Five ducts carry charging gas from a cart's battery bay out to its side, close under the deck. An upright plate is needed at each end of the ducts, and one design should serve both.

- Datum: underside of the deck, at the middle duct.
- Ducts: 120 mm wide, 80 mm high outside, corners rounded to 6 mm, 180 mm apart, centres 57 mm down. They are welded into a girder that stands between the two plates, before the plates go on.
- At the inner end the plate fits between two cross members, at the outer end between two lengths of skirt, both 900 mm apart.
- At the outer end it continues the line of a skirt 150 mm high. At the inner end it supports the edge of a hatch ledge 12 mm thick.
- A 5 t foot of 100 x 100 mm, or part of a 20 t load on 400 x 400 mm, may stand on the deck above the inner plate.
- Gas must not leak past the ducts.
- 120 a year.

One plate, 897 x 150 x 10 mm, fills the bay and matches the skirt's height, so it works at both ends. It is S235 like the frame it is welded into, and laser-cut because of its five windows. At the full 900 mm it would have no play between the cross members, which are welded in before it. At 897 mm it has 1.5 mm at each end, which the welds close.

Each window is 121 x 81 mm with 6.5 mm corners, 0.5 mm larger than the duct all round. Its centre lies 56.5 mm down, so the sill touches the duct. The cart's frame is built upside down, so the plate hangs by its sills on the ducts while it is welded. A weld all round seals the gap.

The windows leave 16 mm of plate above, 53 below and 59 between them. The welded ducts and the deck help to carry the loads above. How much they help can't be worked out simply, so this place belongs in the cart's load test.

The part in build123d (millimetres):

```python
"""Vent plate. From the deck down. One carries the ledge on the ducts' inner ends; the other stands in line with the far skirt."""

from build123d import *

FLANGE_H = 20
DECK_H = 680
DECK_T = 12
RAIL_Z = FLANGE_H
DECK_Z = RAIL_Z + DECK_H
UNDER_Z = DECK_Z - DECK_T
TOP_T = 16
WEB_TOP_Z = UNDER_Z - TOP_T
SKIRT_H = 150
BAY = 900  # clear length of the battery bay and of the two end bays
VENT_W, VENT_H, VENT_T, VENT_PLAY, VENT_PITCH = 120, 80, 4, 0.5, 180
VENT_YS = [VENT_PITCH * k for k in range(-2, 3)]
VENT_Z = WEB_TOP_Z - 2 * VENT_PLAY - VENT_H / 2
VENT_PLATE_T, VENT_PLATE_GAP = 10, 1.5  # the gap at each end lets the plate in, and the welds close it
VENT_CUT_W, VENT_CUT_H, VENT_CUT_R = VENT_W + 2 * VENT_PLAY, VENT_H + 2 * VENT_PLAY, 1.5 * VENT_T + VENT_PLAY

with BuildPart() as plate:
    with BuildSketch():
        Rectangle(BAY - 2 * VENT_PLATE_GAP, SKIRT_H, align=(Align.CENTER, Align.MAX))
        with Locations(*[(y, VENT_Z + VENT_PLAY - UNDER_Z) for y in VENT_YS]):
            RectangleRounded(VENT_CUT_W, VENT_CUT_H, VENT_CUT_R, mode=Mode.SUBTRACT)
    extrude(amount=VENT_PLATE_T)

result = plate.part
```
